- Lifts a rear foot of the power pack off the frame.
- Below: a hollow rail 50 wide with 4 mm walls; its flat top is the datum, height 0.
- Above: a steel mounting plate, underside at 27, which reaches at least 60 to every side of the post's centre.
- Two M10 bolts pass through the plate, 72 before and behind the centre, directly over the rail; their nuts go underneath.
- Load: 3.7 kN down, an eighth of the 3,000 kg carried, with shocks from driving.
- The post is joined for good to both neighbours. Hosed down often.
- 80 a year.

Both neighbours are steel and the joint is permanent, so I weld a 27 mm length of S355 hollow section between them. A saw cut square at both ends is all the work it needs.

I choose 50 × 50 × 4 because its side walls then stand exactly over the rail's side walls. The rail's upper corners are rounded to about 6 mm, though, so the square-cut side walls do not touch it: the gap grows from 0.3 mm at their inside to 6 mm at their outside. The weld therefore runs all round and fills both gaps. Then the load goes down from wall to wall, and does not dish the rail's thin top, and no water gets into the post. The section has about 700 mm², so 3.7 kN makes only 5 MPa and leaves plenty for shocks. A solid block would be heavier and gain nothing.

The post ends 25 mm from its centre, well short of the bolts at 72. An M10 nut and washer take about 11 of the 27 mm under the plate, so a spanner still fits.

The model, in FreeCAD:

```python
"""Short post, drawn lying along X: the rail's top is at x = 0, the plate's underside at x = 27."""

import FreeCAD as App
import Part
from FreeCAD import Vector

TUBE_CORNER = 1.5  # outside radius of a hollow section, in walls
PAD_POST_H = (27, 95)
PAD_TUBE = (50, 50, 4)


def rounded_bar(width, height, radius, length):
    """A bar along X from x = 0, with its long edges rounded."""
    bar = Part.makeBox(length, width, height, Vector(0, -width / 2, -height / 2))
    long_edges = [e for e in bar.Edges if e.BoundBox.XLength > length / 2]
    return bar.makeFillet(radius, long_edges)


def box_tube(size, length):
    """A hollow section to EN 10210, square to X."""
    width, height, wall = size
    outside = rounded_bar(width, height, TUBE_CORNER * wall, length)
    inside = rounded_bar(width - 2 * wall, height - 2 * wall, (TUBE_CORNER - 1) * wall, length)
    return outside.cut(inside)


size = PAD_TUBE
length = PAD_POST_H[0]

result = box_tube(size, length)
Part.show(result)
```
